The front of a floor robot rests on this rolling part, which sits in a swivelling fork and turns on a steel pin 3 mm in diameter. The pin's axis is 12 mm above the floor and 6 mm behind the swivel. The fork's cheeks stand 11.5 mm either side of the middle at the roof and, with their draft, 11.6 mm at the pin's height, and its roof is 24.8 mm above the floor. It normally carries about 2 N; allow 16 N, half the robot's weight, when the nose comes down off a sill. Travel is 0.3 m/s over hard floors with grit and hair, and the owner takes it out with its pin for cleaning. The yearly need is 50,000.

An axis at 12 mm means a 24 mm roller, which leaves 0.8 mm under the fork's roof. I make it a slice of a ball, 16 mm wide, so it touches the floor on a small crowned patch and swivels with little scrubbing. Nylon 6 wears well and runs dry on steel. The bore's taper lets the pin bear only near the middle at first. Once 0.03 mm has worn away there, about 5.7 mm of length carries, and 16 N gives 16 / (3 × 5.7) = 0.94 MPa, which is still little for nylon. The hub runs out to 11.3 mm each side, so it guides itself between the cheeks with about 0.3 mm of play each side. The bore is 3.15 mm in the middle and opens slightly toward both ends, since two core pins meet there. Both sides are cored out to leave a 2.4 mm web, because a solid ball would sink and cool slowly. The mould parts round the middle.

The part in build123d (millimetres):

```python
"""Caster roller. Its axis is z, which points to the robot's right; the origin is its centre, 12 mm above the floor and 6 mm behind the swivel."""

import math
from build123d import *

DRAFT = 1
STEEP = 0.6
SIDES = 1, -1  # right, left
CASTER_D = 24
FORK_CHEEK = 11.5


def handed(at, side):
    return side * at[0], *at[1:]


def poly(*points, side=1):
    with BuildSketch() as sketch:
        Polygon(*[handed(p, side) for p in points], align=None)
    face = sketch.face()
    return face if face.normal_at().Z > 0 else -face


def turned(profile, at=(0, 0), span=(0, 360)):
    """A profile in (radius, z), revolved about an upright axis."""
    section = Plane.XZ * (poly(*profile) if isinstance(profile, list) else profile)
    with BuildPart() as feature:
        revolve(section, Axis.Z, span[1] - span[0])
    return feature.part.moved(Pos(*at) * Rot(0, 0, span[0]))


def lean(height, angle=STEEP):
    return abs(height) * math.tan(math.radians(angle))


def rod(d, z0, z1, at=(0, 0), taper=STEEP):
    """A boss, pin or hole of diameter d at z0."""
    return turned([(0, z0), (d / 2, z0), (d / 2 - lean(z1 - z0, taper), z1), (0, z1)], at)


def cut(*tools):
    add(list(tools), mode=Mode.SUBTRACT)


def join(*features):
    add(list(features))


with BuildPart() as roller:
    Sphere(CASTER_D / 2)
    Box(CASTER_D + 1, CASTER_D + 1, 16, mode=Mode.INTERSECT)
    for s in SIDES:
        cut(turned([(3, s * 1.2), (8.1, s * 1.2), (8.2, s * 9), (3, s * 9)]))  # cored out
    join(*[rod(6.4, 0, s * (FORK_CHEEK - 0.2), taper=DRAFT) for s in SIDES])
    cut(*[rod(3.15, 0, s * 14, taper=-STEEP) for s in SIDES])

result = roller.part
```
